- Holds a suction fan's motor over its impeller, on the roof of an air duct.
- Heights are from the roof, positions from the fan's axis.
- Motor: 28 mm across, 32 long, 78 g, shaft down, front face 15 mm up. It has a boss 10 mm across and 2 mm high, and two M2.5 threads 19 mm apart.
- Impeller: on the motor's shaft, 56 mm across, from 1 to 10 mm up, its hub to 10.4 mm; 28,000 rpm. Its neck, 24.4 mm across, reaches 1.7 mm down into the roof's 25.5 mm inlet and must not touch it. Air leaves it all round and must rise past the motor.
- Four bosses, 6.2 mm across and 6 mm high, at 40.5 mm radius on the diagonals, each for a 2.9 mm tapping screw that also holds the hood.
- A foam ring on the roof, 31 to 35 mm radius, is to be squeezed to 1.0 mm.
- A hood fits over it: bore 68.3 mm to 14 mm up, 41.6 mm above that.
- Four 1.3 mm leads go out sideways.
- The motor gives off about 9 W, and pushes sideways with 22 N when a fall is stopped.
- 60,000 a year.

The impeller's neck must stay in line with the inlet beside a warm motor, so I use glass-filled nylon, which keeps its stiffness there better than ABS. One moulding holds the motor and surrounds the impeller, and the fan can be balanced as a finished unit before it goes into the robot.

The outer wall has a 32 mm inner radius, leaving 4 mm round the impeller for air to turn upward. Its foot stops 1.0 mm above the roof, on the foam. Six struts, 2 mm thick, carry a barrel over the impeller; they clear its highest rim by 1.2 mm. The barrel reaches 16 mm up the motor, 0.05 mm clear of it at the foot and 0.25 mm at the rim. The two screws therefore take a sideways jerk first: 22 N at half the motor's length, 16 mm up, pulls one of them with about 15 N, a small part of what an M2.5 screw bears. The barrel catches the motor if they slacken.

The four leads, 5.2 mm side by side, lie in a trough 5.6 mm wide on a seventh bridge, out of the impeller's reach. Ears with shallow sockets fit over the roof's bosses and centre the unit.

The part in CadQuery (millimetres):

```python
"""Fan mount. Z is the fan's axis, and the duct's roof lies at Z = 52 (DECK_Z)."""

import cadquery as cq

WALL = 2.0
RIB = 1.4
RIB_DRAFT = 0.6
BOSS_R = 3.1
CLEAR_D = 3.2
SPIGOT, SPIGOT_PLAY = 1.0, 0.15  # a boss stands this deep in the piece that is screwed to it
LEAD_IN = 0.4
GASKET_GAP = 1.0
EAR_R = 4.6
EAR_T = 3.0
DECK_Z = 52.0
M25_CLEAR_D = 2.7
FAN_MOTOR_Z = 67.0
FAN_MOTOR_D = 28.0
FAN_BOSS_D = 10.0
FAN_HOLES = 19.0
MOUNT_R, MOUNT_TOP_Z, MOUNT_EAR_Z, MOUNT_SCREW_R, STRUTS, STRUT_H, BARREL_H = 32.0, 66.0, 57.0, 40.5, 6, 2.8, 16.0
TROUGH_W = 5.6
TROUGH_DEPTH = 1.4
HOOD_WALL = 1.6
HOOD_R = 22.4
ENDS = (-1, 1)


def level(z):
    return cq.Workplane("XY", origin=(0, 0, z))


def tie(direction, start, end, z0, z1, thickness, y=0.0):
    """A rib that runs from start to end, measured from the axis along a direction."""
    return (
        level(z0)
        .center((start + end) / 2, y)
        .rect(end - start, thickness)
        .extrude(z1 - z0, taper=RIB_DRAFT)
        .rotate((0, 0, 0), (0, 0, 1), direction)
    )


def turned(points):
    return cq.Workplane("XZ").polyline(points).close().revolve(360, (0, 0, 0), (0, 1, 0))


def lead_trough():
    """The way of the fan's leads from the barrel, over the impeller and out through the wall."""
    return tie(0, FAN_MOTOR_D / 2 + WALL + 0.2, MOUNT_R + WALL + 1, MOUNT_TOP_Z, MOUNT_TOP_Z - TROUGH_DEPTH, TROUGH_W)


def ears(inner):
    return (
        level(MOUNT_EAR_Z)
        .polarArray((inner + MOUNT_SCREW_R) / 2, 45, 360, 4)
        .slot2D(MOUNT_SCREW_R - inner + 2 * EAR_R, 2 * EAR_R)
        .extrude(EAR_T)
        .cut(level(MOUNT_EAR_Z).circle(inner).extrude(EAR_T))
    )


def screw_holes(d, depth):
    return level(MOUNT_EAR_Z).polarArray(MOUNT_SCREW_R, 45, 360, 4).circle(d / 2).extrude(depth)


foot, ear_top, floor = DECK_Z + GASKET_GAP, MOUNT_EAR_Z + EAR_T, FAN_MOTOR_Z - WALL
outer, barrel, rim = MOUNT_R + WALL, FAN_MOTOR_D / 2 + 0.05, FAN_MOTOR_Z + BARREL_H
struts = [(k + 0.5) * 360 / STRUTS for k in range(STRUTS)]

# Wall round the impeller, and its ears
mount = (
    turned([
        (MOUNT_R, foot),
        (outer - 0.1, foot),
        (outer, MOUNT_EAR_Z),
        (outer, ear_top),
        (outer - 0.1, MOUNT_TOP_Z - LEAD_IN),
        (outer - 0.1 - LEAD_IN, MOUNT_TOP_Z),
        (MOUNT_R - 0.2, MOUNT_TOP_Z),
    ])
    .union(ears(MOUNT_R + 1))
    .cut(screw_holes(CLEAR_D, EAR_T))
    .cut(screw_holes(2 * (BOSS_R + SPIGOT_PLAY), SPIGOT))
)

# Motor's barrel on its struts
for a in struts:
    mount = mount.union(tie(a, barrel - 1, MOUNT_R + 1, MOUNT_TOP_Z, MOUNT_TOP_Z - STRUT_H, WALL))
    mount = mount.union(tie(a, barrel + 0.5, HOOD_R - HOOD_WALL - 0.6, MOUNT_TOP_Z, rim - 4, WALL - 0.3))

# A bridge with a trough, and two ribs up the barrel, hold the motor's leads
mount = mount.union(tie(0, barrel - 1, MOUNT_R + 1, MOUNT_TOP_Z, MOUNT_TOP_Z - STRUT_H, TROUGH_W + 2 * RIB + 0.2))
for e in ENDS:
    mount = mount.union(
        tie(0, barrel, HOOD_R - HOOD_WALL - 1, MOUNT_TOP_Z, rim - 2, RIB + 0.1, y=e * (TROUGH_W + RIB + 0.1) / 2)
    )
mount = mount.cut(lead_trough())
mount = mount.union(
    turned([
        (FAN_BOSS_D / 2 + 0.05, floor),
        (barrel + WALL, floor),
        (barrel + WALL, MOUNT_TOP_Z),
        (barrel + WALL - 0.2, rim),
        (barrel + 0.2 + LEAD_IN, rim),
        (barrel + 0.2, rim - LEAD_IN),
        (barrel, FAN_MOTOR_Z),
        (FAN_BOSS_D / 2 + 0.05, FAN_MOTOR_Z),
    ])
)
mount = mount.cut(
    level(floor)
    .pushPoints([(0, e * FAN_HOLES / 2) for e in ENDS])
    .circle(M25_CLEAR_D / 2)
    .extrude(FAN_MOTOR_Z - floor)
)

result = mount
```
